Twelve idle rollers round the rim of a mecanum wheel touch the floor in turn. This part is the tread of one roller.

- It sits on an aluminium tube, 8 mm outside and 50 mm long, which turns on plain bushes and must not slip inside it.
- The roller's axis lies at 45° to the wheel's axis. Its middle is 54.1 mm from the wheel's axle.
- The wheel must roll on a circle of 127 mm diameter without bumps as one roller hands over to the next, 30° further on.
- Metal tabs hold the axle at both ends, 52 mm apart. The bushes' flanges, 9.5 mm across, lie in the 1 mm gap at each end.
- One roller carries up to 150 N at walking pace.
- It must grip smooth indoor floors, from 0 to 40 °C.
- A robot has 48, so 4,800 are needed a year.

At 4,800 a year a mould pays, and it can also join tread and tube. I mould TPU round the aluminium core, so nothing has to be pushed on. TPU does not stick to smooth, bare aluminium, and the grip of its shrinkage creeps away, so the core is blasted and coated with a bonding primer for TPU before it goes into the mould. TPU grips a smooth floor and stands up to rolling wear.

The shape follows from the wheel. In the middle the radius is 63.5 - 54.1 = 9.4 mm. Toward the ends the slanted axis moves away from the axle: 25 mm along it is 17.7 mm sideways, which puts the axis 56.9 mm out and leaves a radius of 6.6 mm. An arc through these points makes a barrel whose side follows the 127 mm circle.

The tread uses the full 50 mm of the core. It then covers 36° of the wheel, 6° more than the pitch, so the next roller is down before this one lifts. The TPU is 5.4 mm thick in the middle and still 2.6 mm at the ends, which stay wider than the bush flanges.

The model, in OpenSCAD:

```openscad
// Roller. A barrel whose sides lie on the wheel's circle.

$fn = 96;

WHEEL_R = 63.5;
ROLLER_R = 9.4;
ROLLER_LENGTH = 50;
ROLLER_ANGLE = 45;
ROLLER_CIRCLE = WHEEL_R - ROLLER_R;
CORE_D = 8;  // the tube in a roller

half = ROLLER_LENGTH / 2;
end_r = WHEEL_R - norm([ROLLER_CIRCLE, half * sin(ROLLER_ANGLE)]);

// The side's arc, from its rise over the roller's length
rise = ROLLER_R - end_r;
side_r = (half * half + rise * rise) / (2 * rise);
side_angle = asin(half / side_r);
steps = 48;

module profile() {
    polygon(concat(
        [for (i = [0 : steps])
            let (a = side_angle * (2 * i / steps - 1))
            [ROLLER_R - side_r + side_r * cos(a), side_r * sin(a)]],
        [[CORE_D / 2, half], [CORE_D / 2, -half]]
    ));
}

rotate_extrude() profile();
```
